Sealed housing for a pool cleaner's motors. Origin: cleaner's centre at roller-axis height; x along, y across, z up, in mm.

- Gearmotors along y at z 13: tails in rubber bands, 61 across, at y ±36; brackets under z 52, screws (±25,±135), 4 mm locating holes (±12,±135).
- Shafts at z 13: 22×7 bearings from y ±149, two 22×7 seals outside each; chassis walls, from y ±183, have 29.25 slots to centre the box.
- Chassis screws: x ±27, z 2 and 50.
- Pump head, Ø99, on z 150: screws on Ø90 at 45°, O-ring 67×1.5; motor Ø63×99 beneath.
- Lid, z −20: screws (±50,0), (±50,±52), (±50,±104), (±42,±154); bolts (0,±158); hollowed ribs at y ±36 bear the motors' tails from below.
- Circuit board, z 78: screws (±28,−44), (±28,−124).
- M20 gland: (−8,115).
- Floats, on the roof at z 89: screws (±25,±75), their washers at z 103. Cable anchor, z 103: (−32,110), (16,110), 340 N each.
- Filter screen: x ±60; keep 15 of waterway.
- 5 m deep, chlorinated, 35 °C. 4,000 yearly.

At 5 m the water presses with 0.05 MPa on side walls 105 mm high. With 4 mm of wall that gives 0.05 × 105²/(2 × 4²) = 17 MPa, which glass-filled polypropylene carries. It also withstands chlorine.

The box is moulded open at the bottom, so gearmotors and board go in through one joint. A round tower on top takes the pump motor. A slide at each end forms the shaft bosses and the chassis mounts. Bearing and seal seats need a closer fit than moulding gives, so they are moulded small and bored to 21.96 mm.

Under suction the filter screen would bend in against the walls. Six ribs on each side stop it and keep about 17 mm open.

Screw bosses for floats and cable anchor are blind, so no screw can let water in. Webs across the ceiling carry the motor brackets, and hollowed ribs hold the motors' tails down on those of the lid. Two through-bolts close the lid under the shafts, where a moulded screw boss can't be drawn.

The model, in build123d:

```python
"""Motor box."""

import math
from build123d import *

WALL, RIB_T = 3, 1.8
DRAFT = 1
PIN_DRAFT = 0.6  # bores, posts and ribs
TAP_PILOT = 3.1
TAP_BOSS = 8.4
FINE_PILOT = 2.3
FINE_BOSS = 6.4
M4_CLEAR = 4.5
DRIVE_Z = 13
CABLE_AT = (-8, 115)
CHASSIS_Z = (-44, 65)
MOUTH, CHASSIS_DRAFT = (115.7, 183.4), 0.55
MOUNTS = [(x, z) for x in (-27, 27) for z in (2, 50)]
SCREEN_X = 60
BOX_IN, BOX_CORNER, BOX_WALL, BOX_Z = (38, 146), 10, 4, (-20, 85)
BOX_FLANGE, BOX_RIB_T, DEEP_RIB_T = (56, 164), 2.4, 1.4
SIDE_RIBS, SIDE_RIB_PITCH, SIDE_RIB_X, SIDE_RIB_TOP, SIDE_RIB_ROOT = 6, 53, SCREEN_X - 1.5, 70, 1  # under suction the screen leans on them
LID_SCREWS = [(e * x, y) for e in (-1, 1) for x, y in ((42, -154), (50, -104), (50, -52), (50, 0), (50, 52), (50, 104), (42, 154))]
LID_BOLTS = [(0, -158), (0, 158)]  # under the drive shafts, where a boss can't be drawn
TOWER_D, TOWER_TOP = 67, 150
HEAD_PCD = 90
HEAD_POST = 9
HEAD_RING = 68.5
HEAD_GROOVE = (2, 1.1)
SEAL_D, SEAL_W, SEAL_BOSS, BEARING_Y = 22, 7, 29, 149  # 608 bearing and 10 x 22 x 7 seals
GREASE_ROOM = 2
PILOT_Y = 185.5
SEAT_D, SEAT_STOCK = SEAL_D - 0.04, 0.4  # their seats are moulded small, and bored
MOTOR_D = 57
BRACKET_T = 2
BRACKET_Z = (-18, 52)
BRACKET_SCREW = (25, 135)
BRACKET_PEG_X, BRACKET_PEG_D, BRACKET_PEG_FIT = 12, 4, 0.2
SADDLE_Y = 36
SADDLE_X = 20
BAND_T = 2
BAND_SQUEEZE = 0.4
FLOAT_SCREW, FLOAT_BOSS_H = (25, 75), 14
ANCHOR_X = (17.5, 30.5)
ANCHOR_SCREW_Y = -5
BOARD_Y = -84
BOARD_Z = 78
BOARD_HOLES = (28, 40)
X, Y, Z = Vector(1, 0, 0), Vector(0, 1, 0), Vector(0, 0, 1)
SIDES = (-1, 1)
CUT = Mode.SUBTRACT


def tan(a):
    return math.tan(math.radians(a))


def polar(r, a):
    return Vector(r * math.cos(math.radians(a)), r * math.sin(math.radians(a)))


def bent(points, radii):
    """Straights through the points, with an arc at each corner."""
    points = [Vector(p) for p in points]
    radii = radii if isinstance(radii, (list, tuple)) else [radii] * len(points)
    edges, last = [], points[0]
    for before, corner, after, r in zip(points, points[1:], points[2:], radii):
        a, b = (before - corner).normalized(), (after - corner).normalized()
        reach = r / tan(a.get_angle(b) / 2)
        edges.append(Edge.make_line(last, corner + a * reach))
        last = corner + b * reach
        if r:
            edges.append(Edge.make_tangent_arc(corner + a * reach, -a, last))
    if points[0] == points[-1]:
        return Wire([Edge.make_line(last, edges[0] @ 1), *edges[1:]])
    return Wire([*edges, Edge.make_line(last, points[-1])])


def rounded(points, radii):
    """A closed flat outline with a radius at each corner."""
    points = [Vector(p) for p in points]
    start = (points[0] + points[-1]) / 2
    return bent([start, *points, start], radii)


def oblong(x, y, z, r, grow=0):
    corners = [(x[0] - grow, y[0] - grow, z), (x[1] + grow, y[0] - grow, z), (x[1] + grow, y[1] + grow, z), (x[0] - grow, y[1] + grow, z)]
    return rounded(corners, [c and c + grow for c in (r if isinstance(r, tuple) else [r] * 4)])


def profile(*points):
    """A half section of (radius, z), to be revolved about z."""
    return Face(Wire.make_polygon([(r, 0, z) for r, z in points]))


def level(z, points=((0, 0),)):
    """A pattern of places at one height."""
    return Locations(*[(x, y, z) for x, y, *_ in points])


def facing(at, way, x_dir=None):
    return Plane(Vector(at), x_dir=x_dir, z_dir=Vector(way)).location


def outward(side, x, y, z):
    """A place on either side of the middle, with its own z pointing outward and its y up."""
    return facing((x, side * y, z), Y * side, X * -side)


def peg(at, way, d, length, draft=0):
    """A round boss or hole that starts at d and narrows by the draft along its way."""
    plane = Plane(Vector(at), z_dir=Vector(way))
    return Solid.make_cone(d / 2, d / 2 - length * tan(draft), length, plane) if draft else Solid.make_cylinder(d / 2, length, plane)


def turned(*points):
    return Solid.revolve(profile(*points), 360, Axis.Z)


def tray(x, y, z, r=0, draft=DRAFT):
    """A block with round corners that narrows by the draft from z[0] to z[1]; a single number is a half width."""
    x, y = [sorted(v) if isinstance(v, tuple) else (-v, v) for v in (x, y)]
    if not draft:
        return Solid.extrude(Face(oblong(x, y, z[0], r)), Z * (z[1] - z[0]))
    return Solid.make_loft([oblong(x, y, z[0], r), oblong(x, y, z[1], r, -abs(z[1] - z[0]) * tan(draft))], ruled=True)


def rib(a, b, t, z, draft=PIN_DRAFT):
    """A rib from a to b that is t thick at z[0]."""
    run = Vector(b) - Vector(a)
    return Plane(Vector(a), x_dir=run, z_dir=Z).location * tray((0, run.length), t / 2, z, 0, draft)


def screw_boss(length):
    """A hollow boss for an ST3.9 screw, from its mouth toward the wall that carries it."""
    return peg((0, 0, 0), Z, TAP_BOSS - 0.4, length, -PIN_DRAFT) - peg((0, 0, 0), Z, TAP_PILOT + 0.1, length, PIN_DRAFT)


class Round(BasePartObject):
    """A round boss or hole; a negative length runs downward."""

    def __init__(self, d, length, draft=0, mode=Mode.ADD):
        super().__init__(peg((0, 0, 0), Z * length, d, abs(length), draft), mode=mode)


class Pad(BasePartObject):
    """An oblong boss or pocket."""

    def __init__(self, x, y, z, corner=0, draft=DRAFT, mode=Mode.ADD):
        super().__init__(tray(x, y, z, corner, draft), mode=mode)


class Rib(BasePartObject):
    def __init__(self, a, b, t, z, draft=PIN_DRAFT, mode=Mode.ADD):
        super().__init__(rib(a, b, t, z, draft), mode=mode)


def wall_y(z):
    """The inside of the chassis' side wall."""
    return MOUTH[1] - (z - CHASSIS_Z[0]) * tan(CHASSIS_DRAFT)


def box_body(out):
    """The room for drives and board, and the pump's tower on it."""
    with BuildPart() as body:
        Pad(BOX_IN[0] + out, BOX_IN[1] + out, (BOX_Z[0], BOX_Z[1] + out), BOX_CORNER + out)
        with level(BOX_Z[1]):
            Round(TOWER_D + 2 * out, TOWER_TOP - BOX_Z[1], DRAFT)
    return body.part


def head_screws():
    return [polar(HEAD_PCD / 2, a) for a in (45, 135, 225, 315)]


def anchor_screws():
    return [(CABLE_AT[0] + s * sum(ANCHOR_X) / 2, CABLE_AT[1] + ANCHOR_SCREW_Y) for s in SIDES]


def bracket_pegs():
    return [(a * BRACKET_PEG_X, b * BRACKET_SCREW[1]) for a in SIDES for b in SIDES]


def saddle(x, z, t, axis=DRIVE_Z):
    """A rib at each gearmotor's tail, from z[0] toward the wall that carries it, hollowed for the motor's rubber band."""
    band = peg((0, -BOX_IN[1], axis), Y, MOTOR_D + 2 * (BAND_T - BAND_SQUEEZE), 2 * BOX_IN[1])
    return [rib((x[0], s * SADDLE_Y), (x[1], s * SADDLE_Y), t, z, -PIN_DRAFT) - band for s in SIDES]


def board_screws():
    return [(a * BOARD_HOLES[0], BOARD_Y + b * BOARD_HOLES[1]) for a in SIDES for b in SIDES]


def bracket_screws():
    return [(a * BRACKET_SCREW[0], b * BRACKET_SCREW[1]) for a in SIDES for b in SIDES]


def shaft_way(side):
    return peg((0, side * (BOX_IN[1] - 2), DRIVE_Z), Y * side, SEAL_D - 4, 12)


DRIVE_SEAT = (BEARING_Y, BEARING_Y + 3 * SEAL_W + GREASE_ROOM + 2)


def seal_seat(start, mouth, bored=True):
    """A seat with a lead-in, as points of a half section."""
    r = SEAT_D / 2
    return [(r if bored else r - SEAT_STOCK, start), (r if bored else r - SEAT_STOCK / 3, mouth - 0.8), (r + 0.4, mouth)]


def lid_bolt_holes():
    return [peg((x, y, BOX_Z[0]), Z, M4_CLEAR + 0.1, BOX_WALL, PIN_DRAFT) for x, y in LID_BOLTS]


def float_screws():
    return [(a * FLOAT_SCREW[0], b * FLOAT_SCREW[1]) for b in SIDES for a in SIDES]


def ring(bore, outside, z):
    return profile((bore / 2, z[0]), (outside / 2, z[0]), (outside / 2, z[1]), (bore / 2, z[1]))


bored = True

low, high = BOX_Z
flange, bracket, pin = low + BOX_WALL, BRACKET_Z[1], (BRACKET_PEG_D - BRACKET_PEG_FIT) / 2
mounts = [outward(s, x, wall_y(z + 3), z) for s in SIDES for x, z in MOUNTS]
with BuildPart() as box:
    add(box_body(BOX_WALL))
    # ribs along each side hold the screen off, and keep the water's way open
    with PolarLocations(0, 2), GridLocations(0, SIDE_RIB_PITCH, 1, SIDE_RIBS):
        Rib((BOX_IN[0], 0), (SIDE_RIB_X, 0), DEEP_RIB_T, (SIDE_RIB_TOP, low), -PIN_DRAFT)
    fillet([e for e in box.edges(Select.NEW) if low + 1 < e.center().Z < SIDE_RIB_TOP - 1], SIDE_RIB_ROOT)
    # the lid's flange, with a braced boss at each screw
    Pad(*BOX_FLANGE, (low, flange), BOX_CORNER)
    with level(flange, LID_SCREWS):
        Round(TAP_BOSS, 11, DRAFT)
    for x, y in LID_SCREWS:
        Rib((x, y), (0.8 * x, y) if abs(y) < BOX_IN[1] else (0.85 * x, 0.94 * y), BOX_RIB_T, (flange, flange + 10), DRAFT)
    # bosses of the drive shafts and of the pump's head, and the posts that it hangs by
    with Locations(*[outward(s, 0, PILOT_Y, DRIVE_Z) for s in SIDES]):
        Round(SEAL_BOSS, BOX_IN[1] - PILOT_Y, -PIN_DRAFT)
    with level(TOWER_TOP, head_screws()):
        Round(HEAD_POST, high - TOWER_TOP, -PIN_DRAFT)
    for at in head_screws():
        Rib(at * (TOWER_D / HEAD_PCD), at, DEEP_RIB_T, (TOWER_TOP - WALL, high), -PIN_DRAFT)
    with level(high + BOX_WALL, float_screws() + anchor_screws()):  # blind bosses of the floats and the cable's anchor
        add(Pos(0, 0, FLOAT_BOSS_H) * Rot(180, 0, 0) * screw_boss(FLOAT_BOSS_H))
    with Locations(*mounts):
        Round(TAP_BOSS, BOX_IN[1] - MOUTH[1], -PIN_DRAFT)
    add(box_body(0), mode=CUT)
    # bosses of the board and of the motors' brackets
    with level(BOARD_Z, board_screws()):
        Round(FINE_BOSS, high - BOARD_Z + 1, -DRAFT)
        Round(FINE_PILOT, 9, PIN_DRAFT, CUT)
    with PolarLocations(0, 2):  # a web from wall to wall, tied to the end wall
        Rib((-BOX_IN[0], BRACKET_SCREW[1]), (BOX_IN[0], BRACKET_SCREW[1]), RIB_T, (bracket, high + 1), -PIN_DRAFT)
        for s in SIDES:
            Rib((s * BRACKET_PEG_X, BRACKET_SCREW[1]), (s * BRACKET_PEG_X, BOX_IN[1]), RIB_T, (bracket, high + 1), -PIN_DRAFT)
    with level(bracket, bracket_pegs()):
        Round(2 * pin, high - bracket + 1, -PIN_DRAFT)
        add(turned((0, 0), (pin, 0), (pin - 0.03, -BRACKET_T), (pin - 0.6, -2 * BRACKET_T), (0, -2 * BRACKET_T)))
    with level(bracket, bracket_screws()):
        Round(TAP_BOSS - 0.4, high - bracket + 1, -PIN_DRAFT)
        Round(TAP_PILOT + 0.1, 31, PIN_DRAFT, CUT)
    for s in SIDES:
        add(saddle((s * SADDLE_X, s * BOX_IN[0]), (DRIVE_Z + 10, high + 1), DEEP_RIB_T))
    # holes
    with level(low, LID_SCREWS):
        Round(TAP_PILOT, 13.2, PIN_DRAFT, CUT)
    add(lid_bolt_holes(), mode=CUT)
    with Locations(*mounts):
        Round(TAP_PILOT + 0.1, -33, PIN_DRAFT, CUT)
    with level(TOWER_TOP, head_screws()):
        Round(TAP_PILOT + 0.1, -14, PIN_DRAFT, CUT)
    with level(high, head_screws()):  # the posts are cored from inside
        Round(HEAD_POST - 3.4, TOWER_TOP - 14 - WALL - high, PIN_DRAFT, CUT)
    with level(high - 1, [CABLE_AT]):
        Round(20.2, BOX_WALL + 2, mode=CUT)  # M20 gland
    # the groove of the head's O-ring; at each end the seat of a bearing and two seals
    revolve(ring(HEAD_RING - HEAD_GROOVE[0], HEAD_RING + HEAD_GROOVE[0], (TOWER_TOP - HEAD_GROOVE[1], TOWER_TOP)), mode=CUT)
    add([shaft_way(s) for s in SIDES], mode=CUT)
    with Locations(*[outward(s, 0, 0, DRIVE_Z) for s in SIDES]):
        add(turned((0, BEARING_Y), *seal_seat(*DRIVE_SEAT, bored), (SEAL_D / 2 + 0.6, PILOT_Y), (0, PILOT_Y)), mode=CUT)

result = box.part
```
